- Ties the two legs of a tubular arch together at their foot on a vehicle's deck, and carries an emergency stop box.
- Datum: the front leg's axis at the foot plate's top; distances rearward and up.
- Legs: 40 mm tubes, 337 apart at the foot. The front one leans 16.5° to the rear, the rear one 12.3° to the front. The web stands 10 mm outboard of their axes. Legs and foot plate can be welded to.
- Stop box: 72 wide, from 33 to 127 up, centred 111 rearward, on the web's inboard side. Two M5 screws from outboard, 55 and 110 up.
- Guards: a 4 mm steel plate stands across the web in front of the box and another behind it, 84 over their outsides. Both are welded to the web's inboard face, from the foot plate to 127 up.
- The button stands on top of the box, and a hand must be able to strike it from either side.
- A foot bolt's head sits 186 rearward, close inboard; a tool must get to it.
- Blow on the button: 250 N downward, 33 inboard of the web.
- 400 a year.

A hand has to reach the button from outside as well, so nothing may stand behind it. The web therefore ends level with the top of the box, 127 mm up, and only where the box and its guards need it. Toward the rear leg it drops to 45 mm, enough to tie the legs just above their foot.

It is one flat plate of 4 mm S355, laser-cut and welded to both legs and the foot. Its ends are cut to the slopes of the legs, allowing for the tubes being a little narrower 10 mm off their axes.

The blow on the button bends the upright part by 250 x 33 = 8.3 N m. Even its narrow top, 97 mm wide, would see only about 32 MPa.

At the foot bolt the lower edge has a notch, 52 mm wide at the bottom and 20 mm high, which lets a tool in. Cut edges are broken by 0.3 mm.

The part in build123d (millimetres):

```python
"""Arch web, drawn flat in the vehicle's coordinates: x runs rearward and y up, and the brief's datum lies at x = 194, y = 745."""

import math
from build123d import *

def cos(angle):
    return math.cos(math.radians(angle))


def tan(angle):
    return math.tan(math.radians(angle))


CLEAR = {3: 3.4, 4: 4.5, 5: 5.5, 6: 6.6, 8: 9, 10: 11, 12: 13.5, 16: 17.5, 20: 21}  # ISO 273 clearance holes
DECK_Z = 740
EDGE_BREAK = 0.3  # brushed on panels that are too large to tumble
BRACKET = 4
TUBE_D = 40
FOOT_T = 5
FOOT_Z = DECK_Z + FOOT_T
RAIL_Y = 590
ARCH_LEAN, HOOP_GAP = 16.5, 180
ARCH_FRONT_X, ARCH_REAR_X, ARCH_KNEE_Z = 194, 531, 1050
ARCH_BOLTS_X = (135, 380, 580)
WEB_Y, WEB_Z = 600, 790
STOP_X = 305
STOP_Z = 778
STOP_SCREWS_Z = (22, 77)
STOP_H = 94
GUARD_W = 84
DOWN = (Align.CENTER, Align.CENTER, Align.MAX)


def hoop_x(z, rear=False):
    return ARCH_FRONT_X + (z - FOOT_Z) * tan(ARCH_LEAN) + HOOP_GAP * rear


REAR_LEG_LEAN = math.degrees(math.atan2(ARCH_REAR_X - hoop_x(ARCH_KNEE_Z, True), ARCH_KNEE_Z - FOOT_Z))


def holes(plane, points, diameter, depth):
    """Drills the piece in hand from the plane, against its normal."""
    if points:
        with Locations(*[plane.location * Pos(*p) for p in points]):
            Cylinder(diameter / 2, depth, align=DOWN, mode=Mode.SUBTRACT)


def level(z):
    return Plane.XY.offset(z)


def flat(points, thickness, corner=0, bores=(), windows=()):
    """A flat plate from its outline, with (diameter, places) of holes and outlines of windows."""
    with BuildPart() as plate:
        with BuildSketch() as blank:
            Polygon(*points, align=None)
            for window in windows:
                Polygon(*window, align=None, mode=Mode.SUBTRACT)
            if corner:
                fillet(blank.vertices(), corner)
        extrude(amount=thickness, dir=(0, 0, 1))
        for diameter, places in bores:
            holes(level(thickness), places, diameter, thickness)
    return plate.part


def brushed(sheet, thickness, edge):
    """The sheet with the cut edges of its outline and windows broken on both faces; with edge = 0, as the laser leaves it."""
    with BuildPart() as panel:
        add(sheet)
        rims = [face for face in panel.faces() if any(abs(line.length - thickness) < 0.01 for line in face.edges().filter_by(GeomType.LINE))]
        borders = [line for face in rims for line in face.edges()]
        if edge:
            chamfer([line for line in borders if borders.count(line) == 1 and not line.is_closed and abs(line.length - thickness) > 0.01], edge)
    return panel.part


edge = EDGE_BREAK

chord = math.sqrt((TUBE_D / 2) ** 2 - (WEB_Y - RAIL_Y) ** 2)
front, rear = chord / cos(ARCH_LEAN), ARCH_REAR_X - chord / cos(REAR_LEG_LEAN)
notch, tab, top = ARCH_BOLTS_X[1], GUARD_W / 2, STOP_Z + STOP_H  # the button stands free above it
web = flat([(hoop_x(FOOT_Z) + front, FOOT_Z), (notch - 26, FOOT_Z), (notch - 16, FOOT_Z + 20), (notch + 16, FOOT_Z + 20), (notch + 26, FOOT_Z), (rear, FOOT_Z),
            (rear - (WEB_Z - FOOT_Z) * tan(REAR_LEG_LEAN), WEB_Z), (STOP_X + tab, WEB_Z), (STOP_X + tab, top), (hoop_x(top) + front, top)],
           BRACKET, bores=[(CLEAR[5], [(STOP_X, STOP_Z + z) for z in STOP_SCREWS_Z])])

result = brushed(web, BRACKET, edge)
```
